- Hidden screw cap that clamps a soap pump onto a bottle. Datum: the neck's rim.
- Neck: 28/400, 27.4 mm over the thread, 25 mm at its root, pitch 4.23 mm; one turn, ending 2.2 mm below the rim. The glass shoulder is at −10.2.
- Pump flange: 25 mm across, top face at +2.7; it must be pressed down. A 17.8 mm tube rises from it, with a 0.25 mm fillet at its foot.
- A bush on that tube, 19.8 mm across, has its lower edge at +5. The cap must stay trapped beneath it and turn freely.
- Decorative collar: pressed on from above. Bore 30.1 mm at its mouth, narrowing upwards by 1° a side, with a lock groove at −7.9; inside, 72 V teeth, 29.5 mm across and 0.6 mm deep, from +4.7 up to its roof at +10.8, which needs support.
- Torque: 1.4 N m by hand, with soapy threads.
- 200,000 a year.

Our moulding shop has no unscrewing core, so the thread must strip off its core. That settles the material: warm PP stretches far enough. The thread's root is 27.8 mm and its crest 26.3 mm, a stretch of 5.7%, which is about the shop's limit. A standard cap has a crest of 25.5 mm. Mine overlaps the neck's thread by 0.55 mm a side, and I run it for 400° to spread the load. The stripping torque has to be tested.

The 2 mm deck presses on the flange and ends 0.3 mm under the bush, so the cap is trapped but turns. Its 18 mm hole centres on the tube, and is countersunk below to clear the fillet at the tube's foot.

A crown 6.1 mm high carries the collar's roof, and 72 teeth on its outside take the torque. A ring 0.15 mm high near the lower edge locks the collar.

The part in CadQuery (millimetres):

```python
"""Closure. Origin: the lower edge."""

from math import cos, radians, sin, tan
import cadquery as cq

DRAFT = 0.6  # degrees
RING_H, RING_W = 0.15, 1.2  # the ring that locks a push fit
SINK = 0.2  # how far the thread reaches into the wall that carries it
DECK = 1.2
ROOT_R = 0.25
NECK_Z = 112.3
NECK_T = 27.4
NECK_E = 25
NECK_H = 10.2
PITCH = 4.23
FLANK = 30
NECK_CREST_W, THREAD_DOWN = 1, 2.2
ROOT_D, CREST_W, CREST_R, THREAD_ARC, EDGE_DOWN = 27.8, 0.8, 0.2, 400, 9.1
CREST_D = 26.3  # as deep as PP strips off the core, where an unscrewed cap has 25.5
CLOSURE_D, CLOSURE_DECK, CLOSURE_HOLE, CLOSURE_RING_UP, CLOSURE_DRAFT = 30.2, 2, 18, 1.2, 1
CROWN_D = 29.4
CROWN_BORE = 26.2
TEETH = 72
TOOTH_H = 0.6
GASKET_T = 1.5
SQUEEZE = 0.4
COLLAR_H = 22
COLLAR_Z = 112.5
FLANGE_T = 1.6
RIM_D = 17.8
RIM_Z = NECK_Z + NECK_H
FLANGE_Z = RIM_Z + GASKET_T - SQUEEZE
DECK_Z = FLANGE_Z + FLANGE_T
CLOSURE_Z = RIM_Z - EDGE_DOWN
CROWN_Z = DECK_Z + CLOSURE_DECK
CROWN_H = COLLAR_Z + COLLAR_H - DECK - CROWN_Z


def lean(length, draft=DRAFT):
    """What draft takes off a radius over this length."""
    return length * tan(radians(draft))


def ring(r, z, high):
    """A low V-shaped ring that stands out from the radius r, or in from it if high is negative."""
    return (
        cq.Workplane("XZ")
        .polyline([(r - high, z - RING_W), (r + high, z), (r - high, z + RING_W)])
        .close()
        .revolve(360, (0, 0), (0, 1))
    )


def thread(foot_r, crest_r, crest_w, z, arc):
    """A round-crested ridge along the neck's right-handed helix, which starts on +X at the height z."""
    foot_w = crest_w + 2 * abs(foot_r - crest_r) * tan(radians(FLANK))
    path = cq.Wire.makeHelix(PITCH, PITCH * arc / 360, NECK_E / 2)
    foot = (foot_r, -foot_w / 2)
    section = (
        cq.Sketch()
        .polygon([foot, (crest_r, -crest_w / 2), (crest_r, crest_w / 2), (foot_r, foot_w / 2), foot])
        .vertices("<X" if crest_r < foot_r else ">X")
        .fillet(CREST_R)
    )
    return cq.Workplane("XZ").placeSketch(section).sweep(path, isFrenet=True).translate((0, 0, z))


def serration(d):
    """The fine V teeth by which the collar turns the closure, in whatever position they meet."""
    points = []
    for k in range(2 * TEETH):
        r, angle = d / 2 - k % 2 * TOOTH_H, radians(k * 180 / TEETH)
        points.append((r * cos(angle), r * sin(angle)))
    return cq.Workplane("XY").polyline(points).close().extrude(CROWN_H, taper=DRAFT)


under, deck, r, root = DECK_Z - CLOSURE_Z, CROWN_Z - CLOSURE_Z, CLOSURE_D / 2, ROOT_D / 2
flanks = (NECK_CREST_W + CREST_W) / 2 + (NECK_T - CREST_D) / 2 * tan(radians(FLANK))
ridge = thread(root + SINK, CREST_D / 2, CREST_W, EDGE_DOWN - THREAD_DOWN - PITCH - flanks, THREAD_ARC)
bore = cq.Solid.makeCone(CROWN_BORE / 2, CROWN_BORE / 2 + lean(CROWN_H), CROWN_H)
crown = serration(CROWN_D).cut(cq.Workplane(obj=bore))
lock = ring(r - lean(CLOSURE_RING_UP, CLOSURE_DRAFT), CLOSURE_RING_UP, RING_H)

closure = (
    cq.Workplane("XZ")
    .polyline([
        (0, under),
        (root - lean(under - EDGE_DOWN / 2, CLOSURE_DRAFT), under),
        (root + lean(EDGE_DOWN / 2, CLOSURE_DRAFT), 0),
        (r, 0),
        (r - lean(deck, CLOSURE_DRAFT), deck),
        (0, deck),
    ])
    .close()
    .revolve(360, (0, 0), (0, 1))
    .union(crown.translate((0, 0, deck)))  # the collar's roof seats on this crown
)

# the inside corners, under the deck and on it
closure = (
    closure.edges("%CIRCLE")
    .edges(cq.selectors.BoxSelector((-root, -root, under - 0.1), (root, root, deck + 0.1), boundingbox=True))
    .fillet(ROOT_R)
)

closure = (
    closure.copyWorkplane(cq.Workplane("YX", origin=(0, 0, under)))
    .cskHole(CLOSURE_HOLE, RIM_D + 2 * ROOT_R, 90, depth=CLOSURE_DECK)  # the hole centres on the pump's tube, the countersink clears the fillet at its foot
    .union(lock)
    .union(ridge)  # continuous 28/400 thread, whose flank bears under the neck's
)

result = closure
```
